This lid closes the dirt bin of a sweeping robot, and the user lifts the bin by it. Datum: centre of the bin's rim. The bin is 98 × 146 mm outside with 10 mm corners, and its walls are 2 mm thick. Each short end has a finger recess, 26 mm wide, from 61 mm out to the end face, with a 2 mm wall round it. Inside both end walls, 14 mm below the rim and 28 mm either side of the centre line, are catch grooves 0.8 mm deep. The robot's hatch closes 6 mm above the rim, and its 4 mm foam pads must press on the lid to hold the bin down, with about 16 N in all. The full bin weighs 3.3 N. The lid is opened by hand at every emptying. The clubs need 100 a year.

Foam sets the thickness. The pads leave 2 mm above the rim, so a 3.2 mm lid squeezes them by 1.2 mm, nearly a third.

To lift the bin, fingers need an edge. The lid is notched over each recess but still overhangs its inner 4 mm as a hook, while the top stays flat for the pads.

The load then passes through the catches. Four arms, 8 mm wide and 1.5 mm thick, reach 14 mm down into the grooves. The lid's lip stiffens their top 2.6 mm, which leaves 11.4 mm to bend. Going in, each bends 0.6 mm, a strain of 3 × 1.5 × 0.6 / (2 × 11.4²) = 1.0%, which PA12 stands every day. Their 45° catches should let go at about 35 N in all, to be tested: well above 3.3 N, yet easy by hand, one end at a time, at about half of that.

A lip 1.5 mm thick drops 2.6 mm inside the walls with 0.3 mm of play, and is cut away round the recesses. There is no gasket, so a little air leaks in here. Sintering makes lip and arms in one piece without a tool.

The model, in CadQuery:

```python
"""Bin lid. The centre of the bin's rim is at x = -10, y = 0, z = 0."""

import cadquery as cq

SIDES = (1, -1)
SNAP_BARB, SNAP_PLAY = 0.8, 0.2  # a snap arm's barb, and its gap to the wall
HATCH_X = -10
BIN_X = (-59, 39)
BIN_Y = 73
BIN_R = 10
WALL = 2
LID_T = 3.2
LID_LIP = 2.6
GRIP_W = 26
GRIP_Y = 61
GRIP_LIP = 4
LID_SNAP = (8, 1.5, -14)
LID_SNAP_X = 28


def snap_arm(x, way):
    """Its barb points that way into the wall. The lead-in is 30 degrees and the catch 45, so that a hand can pull it off."""
    wide, thick, catch = LID_SNAP
    face = BIN_Y - WALL - SNAP_PLAY
    barb = [(0, 0), (SNAP_BARB, SNAP_BARB), (SNAP_BARB, SNAP_BARB + 0.4), (0, 2.6), (-thick, 2.6)]
    points = [(face, 0), *[(face + u, catch + SNAP_PLAY - v) for u, v in barb], (face - thick, 0)]
    return (
        cq.Workplane("YZ", origin=(x, 0, 0))
        .polyline([(way * y, z) for y, z in points])
        .close()
        .extrude(wide / 2, both=True)
    )


def bin_plan(inset, z0, z1):
    return (
        cq.Workplane("XY", origin=(sum(BIN_X) / 2, 0, z0))
        .rect(BIN_X[1] - BIN_X[0] - 2 * inset, 2 * (BIN_Y - inset))
        .extrude(z1 - z0)
        .edges("|Z")
        .fillet(BIN_R - inset)
    )


def grips(grow, inner, z0, z1):
    """The two finger recesses, widened by grow, from y = inner outward."""
    outer = BIN_Y + 5
    return (
        cq.Workplane("XY", origin=(HATCH_X, 0, z0))
        .pushPoints([(0, s * (inner + outer) / 2) for s in SIDES])
        .rect(GRIP_W + 2 * grow, outer - inner)
        .extrude(z1 - z0)
    )


lid = bin_plan(0, 0, LID_T).faces(">Z").edges().chamfer(0.6)
lip = bin_plan(WALL + 0.3, -LID_LIP, 0).cut(bin_plan(WALL + 1.8, -LID_LIP, 0))

# It overhangs the finger recesses, as a hook, and snaps into the bin's end walls
lip = lip.cut(grips(WALL + 0.3, GRIP_Y - WALL - 0.3, -LID_LIP, 0))
lid = lid.cut(grips(0, GRIP_Y + GRIP_LIP, 0, LID_T))
result = lid.union(lip)
for way in SIDES:
    for s in SIDES:
        result = result.union(snap_arm(HATCH_X + s * LID_SNAP_X, way))
```
